A 508 mm disc brush turns at 200 rpm under a metal shroud and throws water outward. Design the piece that closes the gap between shroud and floor. Heights count from the bristles' tips, radii from the brush's axis.

The shroud's rim has an outside radius of 262 mm. Its lower edge is at 22 mm, and it is straight up to 36 mm, where it begins to curve inward. A 12 mm wide worm-drive band is available to go round it. The space outside is free to a radius of 275 mm.

The deck rides over joints and small sills, so the piece will touch the floor at times and must not scratch it or tear. It stands in water and detergent. Bristles wear, which lowers the shroud. Quantity: 200 a year.

It has to bend when it meets a sill and live with detergent, so I use 3 mm EPDM. A moulded ring would need a tool. A straight strip, laser cut from sheet and wrapped round the rim, needs none.

The strip is 33 mm high. It hangs from 36 mm, the top of the rim's straight part, down to 3 mm above the bristles' tips. As the bristles bend and wear, it comes down and wipes the floor. It overlaps the rim by 14 mm, enough for the 12 mm band.

Its inner radius is drawn at 261.6 mm, 0.4 mm under the rim, so the band squeezes it tight. The ends leave a gap of under 5 mm, so the strip's length needs no close tolerance. While the strip hangs straight, the brush's edge is 7.6 mm away. Once it wipes the floor, its front trails back toward the brush. The 19 mm below the rim lose only about 2 mm of height when they bend that far, so the front can then rub on the bristles. Look at its inner face at each change of brush, and renew the strip when it is worn.

The part in FreeCAD (millimetres):

```python
"""Splash skirt."""

import FreeCAD as App
import Part
from FreeCAD import Vector

SHROUD_R = 262
SPLASH_Z = (3, 38)


def oblong(x0, x1, z0, z1):
    return [Vector(x, 0, z) for x, z in ((x0, z0), (x1, z0), (x1, z1), (x0, z1))]


def turned(profile, arc=(0, 360)):
    """A profile of (radius, z), revolved about z."""
    origin, axis = Vector(0, 0, 0), Vector(0, 0, 1)
    face = Part.Face(Part.makePolygon(profile + profile[:1]))
    return face.rotated(origin, axis, arc[0]).revolve(origin, axis, arc[1] - arc[0])


skirt = turned(oblong(SHROUD_R - 0.4, SHROUD_R + 2.6, SPLASH_Z[0], SPLASH_Z[1] - 2), arc=(-179.5, 179.5))

result = skirt
Part.show(result)
```
